Behind a panel lifter's frame hangs a box for its battery and charger; this part is the half that stays on the frame. Measured from the middle of its foot, four M6 studs stand on the frame's wall at 138 mm to either side, 40 and 80 mm up. They are welded on, so their places vary by about a millimetre, and each has a collar at its root, 7.5 mm across and 1 mm high. It carries a 3.6 kg battery, 151 x 98 x 95 mm, held by a strap with two M4 screws 182 mm apart. It also carries a charger of 100 x 60 x 38 mm with a mains inlet and screws 86 mm apart, and a breaker with an 11 mm bush. Two 3.8 mm supply wires leave under the frame, 12 mm up and 126 and 140 mm to the right as seen from the frame, in strain relief bushings for 8 x 7.3 mm holes. A removable cover closes the rest. The box turns to every attitude, and charging can release gas. 200 a year.

The battery should come out without taking the box off the frame. So the tray has a floor, two side walls and a full wall against the frame, and is open above and behind apart from 24 mm lips. The battery lifts over the rear lip. The lips stiffen the edges and take four of the cover's six screws.

It is 1.5 mm DC01, laser-cut, folded and powder coated, which needs no tooling of its own. The tray measures 306 x 158.5 x 159.5 mm, enough for the charger on one side wall and the breaker on the other, where the user reaches them.

The stud holes are 10 mm, which gives 1.25 mm all round a stud's collar. Holes of 9 mm would give 1.5 mm round an M6 thread but only 0.75 mm round its collar, less than the millimetre by which the studs stray, and the wall could catch on a collar and not lie flat on the frame. Flange nuts, 14.2 mm across, still cover the holes. Sixteen 6 mm holes in the floor, clear of the battery, let air in, but they don't let the gas out while the box is level: a lead battery gives off hydrogen, which rises and gathers under the cover. The breaker sits only 42 mm up, but when its side wall is turned uppermost, gas with no way out up there would gather round it, and its contacts can spark. So each side wall, which the cover leaves bare, has a row of eight 6 mm holes, 10 mm apart and 150 mm up. The row starts 15 mm from the frame's wall, to vent the box when that wall is uppermost too: midway along the side, it would leave 40 mm of gas above it, nearly down to the breaker. Press-in nuts in the floor take the strap's screws.

The part in build123d (millimetres):

```python
"""Battery tray."""

from build123d import *

SHEET, SHEET_R, SEAM = 1.5, 1.5, 0.25
LIP_H, LIP_SCREW_Z = 24, 12
STUD_X = 138
STUD_ZS = (40, 80)
STUD_HOLE = 10  # clears the collar at a stud's root
WIRE_XS = (126, 140)
WIRE_Z = 12
WIRE_GRIP = (8, 7.3, 3.8)
CLINCH_HOLE = 5.4
AIR_HOLE = 6
AIR_PITCH = 10
GAS_HOLES_Y = 128
VENT_Y, VENT_Z, VENTS = 15, 150, 8  # a row high in each side wall lets hydrogen out; y is that of its first hole
STORE_W = 306
STORE_DEEP = 160
STORE_H = 161
STORE_FRONT_SCREWS, STORE_SCREW_Z, STORE_REAR_SCREWS = (-71, 71), 137, (-120, 120)
STORE_TOP_SCREWS, STORE_TOP_SCREW_Y = (-135, 135), 12
BATTERY_Y = 50.8
STRAP_SCREW_X = 91
BREAKER_AT, BREAKER_HOLE, CHARGER_AT, CHARGER_SCREWS, INLET_WINDOW = (60, 42), 11.3, (85, 45), 86, (26, 18)


def folded(path, t=SHEET, r=SHEET_R):
    """The section of a bent sheet: path runs along one face, the metal lies to its right, r is the inside radius."""
    near = [Vector(*p) for p in path]
    ways = [(b - a).normalized() for a, b in zip(near, near[1:])]
    rights = [Vector(w.Y, -w.X) for w in ways]
    far = [p + (m + n) * (t / (1 + m.dot(n))) for p, m, n in zip(near, rights[:1] + rights, rights + rights[-1:])]
    with BuildSketch() as section:
        Polygon(*far, *near[::-1], align=None)
        for k in range(1, len(near) - 1):
            inner, outer = (near[k], far[k]) if ways[k - 1].cross(ways[k]).Z > 0 else (far[k], near[k])
            fillet(section.vertices().sort_by_distance(outer)[0], r + t)
            fillet(section.vertices().sort_by_distance(inner)[0], r)
    return section.sketch


def tray(path, width, floor, wall):
    """A folded tray, symmetric in x: path is its section in YZ, floor the y range of the floor, wall the outline in YZ of both side walls above their bends."""
    half, bend = width / 2, SHEET + SHEET_R
    foot = wall[0][1]
    with BuildPart() as part:
        extrude(Plane.YZ * folded(path), half - SHEET - SEAM, both=True)
        with Locations((half, 0, 0), (-half, 0, 0)):
            Box(2 * bend, 2 * STORE_W, 2 * foot, mode=Mode.SUBTRACT)
        channel = folded([(half, foot), (half, 0), (-half, 0), (-half, foot)])
        extrude(Plane.XZ.offset(-sum(floor) / 2) * channel, (floor[1] - floor[0]) / 2 - bend, both=True)
        for side in (1, -1):
            with BuildSketch(Plane.YZ.offset(side * (half - SHEET / 2))):
                Polygon(*wall, align=None)
            extrude(amount=SHEET / 2, both=True)
    return part.part


def aim(at, z, x=None):
    """A place whose z axis points along z."""
    return Location(Plane(origin=at, x_dir=x, z_dir=z))


FOOT = SHEET + SHEET_R + 1  # top of the corner reliefs
STUD_SPOTS = [(x * STUD_X, z) for x in (1, -1) for z in STUD_ZS]


def wall_places(width, side, spots):
    """Places on the outside of a side wall, at (y, z) spots."""
    return [aim((side * width / 2, y, z), (side, 0, 0), (0, side, 0)) for y, z in spots]


def frame_wall(spots, way):
    return [aim((x, 0, z), (0, way, 0), (1, 0, 0)) for x, z in spots]


def grip_hole(hole, flats, _):
    """The cut-out for a strain relief bushing."""
    with BuildPart() as cut:
        Cylinder(hole / 2, 4 * SHEET)
        Box(hole, flats, 4 * SHEET, mode=Mode.INTERSECT)
    return cut.part


def behind(places, depth=SHEET):
    return [place * Pos(0, 0, -depth) for place in places]


STORE_SCREWS = [
    *[aim((x, -SHEET, STORE_SCREW_Z), (0, -1, 0)) for x in STORE_FRONT_SCREWS], *[aim((x, STORE_DEEP, LIP_SCREW_Z), (0, 1, 0)) for x in STORE_REAR_SCREWS],
    *[aim((x, STORE_TOP_SCREW_Y, STORE_H), (0, 0, 1)) for x in STORE_TOP_SCREWS]]
BREAKER, CHARGER = wall_places(STORE_W, 1, [BREAKER_AT])[0], wall_places(STORE_W, -1, [CHARGER_AT])[0]
CHARGER_FIXINGS = [CHARGER * Pos(x * CHARGER_SCREWS / 2, 0) for x in (1, -1)]
STRAP_SPOTS = [(x * STRAP_SCREW_X, BATTERY_Y) for x in (1, -1)]
SIDE_VENTS = [p for side in (1, -1) for p in wall_places(STORE_W, side, [(VENT_Y + k * AIR_PITCH, VENT_Z) for k in range(VENTS)])]

rear, top = STORE_DEEP - SHEET, STORE_H - SHEET - SEAM
wall = [(SEAM, FOOT), (rear - SEAM, FOOT), (rear - SEAM, top - 1), (rear - SEAM - 1, top), (SEAM + 1, top), (SEAM, top - 1)]
with BuildPart() as box:
    add(tray([(rear, LIP_H), (rear, 0), (0, 0), (0, top + SEAM), (LIP_H, top + SEAM)], STORE_W, (0, rear), wall))
    for places, d in (
        (behind(STORE_SCREWS), CLINCH_HOLE), ([Pos(x, y, 0) for x, y in STRAP_SPOTS], CLINCH_HOLE), ([BREAKER], BREAKER_HOLE), (CHARGER_FIXINGS, 4.5),
        (frame_wall(STUD_SPOTS, -1), STUD_HOLE), (SIDE_VENTS, AIR_HOLE),
    ):
        with Locations(*places):
            Cylinder(d / 2, 4 * SHEET, mode=Mode.SUBTRACT)
    with Locations(*frame_wall([(x, WIRE_Z) for x in WIRE_XS], -1)):
        add(grip_hole(*WIRE_GRIP), mode=Mode.SUBTRACT)
    with Locations((0, GAS_HOLES_Y)), GridLocations(AIR_PITCH, AIR_PITCH, 8, 2):
        Cylinder(AIR_HOLE / 2, 4 * SHEET, mode=Mode.SUBTRACT)
    with Locations(CHARGER):
        Box(*INLET_WINDOW, 4 * SHEET, mode=Mode.SUBTRACT)

result = box.part
```
